- Takes the pull of a gas spring into the top of a hinged tank lid.
- Datum: the hinge axis with the lid shut; y back, z up, in mm.
- The lid is polished stainless sheet, 1.5 thick. Its top is at z 12 and is flat from y -11 to -321, between two bends.
- The spring's eye turns on an 8 mm shoulder screw with an M6 thread, at y -25.4, z 54.4, 8 beside the lid's centreline. A lock nut fits behind.
- The spring's other end is at y 404, z -25. With the lid shut it pulls with about 258 N, on an arm of 49 about the hinge.
- The lid opens 111°, and the hatch cover on the machine's roof lies 47 below the axis.
- It is in plain view and gets wet with soap emulsion.
- 40 lids a year.

The spring pulls 42 mm above a 1.5 mm sheet. Fixed at one spot, its 258 N would bend the lid's top there by about 258 x 42 = 10.8 N·m. The rib spreads that over 310 mm, the whole flat between the bends.

It is a flat 3 mm plate, laser cut, standing on edge along the lid's middle. Stainless 304 can be TIG welded to the lid and polished with it.

At the rear it rises 56 mm to carry the pin. From there it tapers to 8 mm at the front, since the bending fades with distance from the pin. The top corner has a 14 mm radius, nearly centred on the pin, which leaves about 10 mm of metal round the hole.

The hole is tapped M6, but 3 mm holds only three turns, so the lock nut secures the pin. With the lid open the rib's lowest point is about 10 mm below the axis, well clear of the roof.

CAD program (OpenSCAD, mm):

```openscad
// Lid rib.

$fn = 96;

TANK_Z1 = 1180;
KNEE_Y = -345;
SLOPE = 54;
LID_AXIS_Y = -32;
LID_AXIS_Z = 1190;
LID_T = 1.5;
LID_H = 22;
STAY_ARM = 60;
STAY_ANGLE = 115;
STAY_LUG_T = 3;
STAY_LUG_R = 14;
STAY_LUG_END = 8;
KNUCKLE_D = 16;

LID_KNEE = [KNEE_Y - LID_AXIS_Y, TANK_Z1 - LID_AXIS_Z];
STAY_PIN_AT = [STAY_ARM * cos(STAY_ANGLE), STAY_ARM * sin(STAY_ANGLE)];  // from the hinge axis, with the lid shut

rear = -KNUCKLE_D / 2 - 2 * LID_T;
knee = LID_KNEE[0] - LID_H * tan(SLOPE / 2) + 2 * LID_T;
top = LID_KNEE[1] + LID_H;


// The centre of a fillet of radius r in the corner p, between its neighbours a and b.
function fillet_centre(p, a, b, r) =
    let (u = (a - p) / norm(a - p), v = (b - p) / norm(b - p))
    p + (u + v) * r / abs(cross(u, v));

// The points of an arc about c, from one angle to another.
function arc(c, r, from, to, steps = 32) =
    [for (i = [0:steps]) let (a = from + (to - from) * i / steps) c + r * [cos(a), sin(a)]];


module outline() {
    rear_low = [rear, top];
    rear_high = [rear, STAY_PIN_AT[1] + STAY_LUG_R + 2];
    knee_high = [knee, top + STAY_LUG_END];
    knee_low = [knee, top];
    edge = rear_high - knee_high;
    normal = 90 + atan2(edge[1], edge[0]);  // of the sloping upper edge

    polygon(concat(
        [rear_low],
        arc(fillet_centre(rear_high, rear_low, knee_high, STAY_LUG_R), STAY_LUG_R, 0, normal),
        arc(fillet_centre(knee_high, rear_high, knee_low, 5), 5, normal, 180),
        [knee_low]
    ));
}


module rib() {
    rotate([90, 0, 90])
        linear_extrude(STAY_LUG_T, center = true)
            difference() {
                outline();
                translate(STAY_PIN_AT) circle(d = 6);
            }
}


rib();
```
